Below the doors of a sound-proofed engine enclosure runs a long, shallow steel tray, open toward the engine. It needs an absorbent lining on its back wall. Each enclosure has two such trays, one a side, which makes 1,600 linings a year.

- Inside, the tray is 2,526 mm long, 153 mm high and 43 mm deep.
- Bolts come up through its lower wall and end 11 mm above it. Others come down through the upper wall and end 8 mm below it. All stand 21 to 26 mm from the back wall, at several places along the length.
- At each end, two M6 × 12 bolts are driven from inside the tray, 21 mm from the back wall, and need room for a socket.
- The lining must go in by hand after the nuts are fitted.
- Warm engine-room air passes over it.

Acoustic foam 25 mm thick fits the tray's 43 mm depth. But at that thickness it reaches the line of the bolts, so the outline has to keep clear of them. Ordinary acoustic foam burns readily, and this piece lies beside an engine and its fuel, so I choose a flame-retardant grade, to UL 94 HF-1. The order for the sheet has to name it, as the model does.

I make it a plain rectangle, 2,440 × 113 mm. That leaves 20 mm free along the top and bottom, past the longest bolt tips, and 43 mm at each end for the end bolts and a socket. Cutting a notch round every bolt would gain nearly a third more area, but would tie the foam to one bolt pattern and one way round.

The rectangle is cut from sheet on a flatbed cutter, which needs no tool, and is glued to the tray's back wall. Either face and either end will do, so it fits both sides of the enclosure.

The model, in FreeCAD:

```python
"""Sill lining, drawn in its place on one side of the enclosure.

X runs along the tray from the enclosure's end, Y across from its centre line, Z up from the underside of its base.
Inside, the tray's back wall is at Y = -701, its lower wall at Z = 337 and its near end at X = 452.
"""

import FreeCAD as App
import Part
from FreeCAD import Vector

HALF = 705
SKID_H = 333
T = 2
LINING = 25
SKIN = HALF - T
BASE = SKID_H + 2
DEPTH = 45
LIP = 22
SEAM_X = (450, 2980)
SILL_Z = 492

# Acoustic foam on a panel's face, in a flame-retardant grade to UL 94 HF-1
result = Part.makeBox(
    SEAM_X[1] - SEAM_X[0] - 2 * DEPTH,
    LINING,
    SILL_Z - BASE - 2 * LIP,
    Vector(SEAM_X[0] + DEPTH, -SKIN + T, BASE + LIP),
)
Part.show(result)
```
